We need the key that switches a small camera drone on and off. It passes a thumb's press through the canopy to a switch on a circuit board, and must spring back by itself.

Take the switch's centre on the board's upper face as datum, with y toward the tail. The switch is 1.5 mm high and closes after 0.2 mm. The canopy has a 10.5 mm hole straight above it. Its outer skin lies 5.5 mm above the board there, falls 8.5° toward the tail and is slightly crowned across.

Two canopy bosses, 3.6 mm in diameter, meet the board at x = ±8, y = -8.1. Ribs beside them end 1.1 mm above the board, and the board's screws clamp whatever lies between.

Indoor and garden use, 200,000 a year.

The key needs a cap, a return spring and a fixing, and one ABS moulding can be all three. Two eyes with 3.8 mm bores slip over the bosses. They lie between the board and the ribs, so the board's own screws can hold them and no fastener is added. Plain eyes wouldn't surely be clamped: they are 1.1 mm thick in a 1.1 mm gap and the board stops on the bosses, so an eye moulded 0.05 mm thin would be loose by as much. Each eye therefore has two crush pips on its upper face, 0.15 mm high and 0.5 mm across, where the ribs meet it before and behind the bore. The screws crush them, and even that thin eye leaves 0.1 mm to squeeze.

A bar 1.6 mm wide joins the eyes, and a 2.4 mm arm climbs from it to the cap's edge. Bar and arm flex as the key is pressed. About 3.2° over the 7.2 mm from the arm's root to the switch gives 0.4 mm, which covers a 0.2 mm gap and the 0.2 mm stroke.

The cap is about 9.8 mm across, so it clears the hole by some 0.35 mm all round. Its top follows the skin's slope and crown. It is hollow, with walls of about 1 mm, and a 1.6 mm pip inside meets the switch. Everything draws vertically, so a two-plate mould does it, with a parting line that climbs along the arm.

The part in FreeCAD (millimetres):

```python
"""Power button. The switch's centre on the board's upper face lies at (0, -4.7, 34.3)."""

import math
import FreeCAD as App
import Part
from FreeCAD import Vector

RIB = 0.9
DRAFT = 1.0
PLAY = 0.1
BOSS_D = 3.6
BUTTON_Y, BUTTON_D, BUTTON_CROWN_R = -4.7, 9.8, 60
BUTTON_PLANE = App.Placement(Vector(0, BUTTON_Y, 39.8), App.Rotation(Vector(1, 0, 0), -8.5))
THIN_BOARD = 0.8
PANEL_BOARD_Z = 33.5
BUTTON_ARM_T = 1.1
BUTTON_EYE_D = 6
SWITCH_H = 1.5
PIP_GAP = 0.2
PANEL_SCREWS = [(-8, -12.8), (8, -12.8)]
CRUSH_D, CRUSH_H, CRUSH_R = 0.5, 0.15, 2.35  # crush pips, and their distance from the bore's axis


def tan(degrees):
    return math.tan(math.radians(degrees))


def peg(x, y, diameter, z0, z1, draft):
    """A round pin with that diameter at z0, which narrows by the draft on its way up to z1."""
    height = z1 - z0
    return Part.makeCone(diameter / 2, diameter / 2 - height * tan(draft), height, Vector(x, y, z0))


def across(points, x0, x1):
    """A side profile of (y, z) points, drawn from x0 to x1."""
    corners = [Vector(x0, y, z) for y, z in points]
    return Part.Face(Part.makePolygon(corners + corners[:1])).extrude(Vector(x1 - x0, 0, 0))


def make_power_button():
    """A hollow cap on a springy arm, whose two eyes sit on the panel board's bosses, between the board and the canopy's ribs."""
    arm_z, arm_y = PANEL_BOARD_Z + THIN_BOARD, PANEL_SCREWS[0][1]

    def crown(depth):
        cylinder = Part.makeCylinder(BUTTON_CROWN_R - depth, 30, Vector(0, -15, -BUTTON_CROWN_R), Vector(0, 1, 0))
        return cylinder.transformed(BUTTON_PLANE.toMatrix())

    cap = peg(0, BUTTON_Y, BUTTON_D + 0.1, arm_z + 1.2, 42, DRAFT).common(crown(0))

    # Arm, eyes, and the pip that works the switch
    bar = Part.makeBox(2 * PANEL_SCREWS[1][0], 1.6, BUTTON_ARM_T, Vector(PANEL_SCREWS[0][0], arm_y - 0.8, arm_z))
    eyes = [Part.makeCylinder(BUTTON_EYE_D / 2, BUTTON_ARM_T, Vector(x, y, arm_z)) for x, y in PANEL_SCREWS]
    arm = bar.multiFuse(eyes)
    for x, y in PANEL_SCREWS:
        arm = arm.cut(Part.makeCylinder(BOSS_D / 2 + PLAY, BUTTON_ARM_T + 2, Vector(x, y, arm_z - 1)))

    # Crush pips under the canopy's ribs, which take up the eyes' play
    eye_top = arm_z + BUTTON_ARM_T
    crush_pips = [peg(x, y + side * CRUSH_R, CRUSH_D, eye_top - 0.1, eye_top + CRUSH_H, DRAFT) for x, y in PANEL_SCREWS for side in (-1, 1)]
    link = across([(arm_y, arm_z), (arm_y + 0.8, arm_z), (BUTTON_Y - BUTTON_D / 2 + 0.9, arm_z + 1.2), (BUTTON_Y - BUTTON_D / 2 + 0.9, arm_z + 1.2 + BUTTON_ARM_T), (arm_y + 0.8, arm_z + BUTTON_ARM_T), (arm_y, arm_z + BUTTON_ARM_T)], -1.2, 1.2)
    part = cap.multiFuse([arm, link] + crush_pips).removeSplitter()

    part = part.cut(peg(0, BUTTON_Y, BUTTON_D - 2 * RIB, arm_z, 42, DRAFT).common(crown(RIB + 0.1)))
    part = part.fuse(peg(0, BUTTON_Y, 1.6, arm_z + SWITCH_H + PIP_GAP, BUTTON_PLANE.Base.z - 0.5, -DRAFT))
    return part.removeSplitter()


result = make_power_button()
Part.show(result)
```
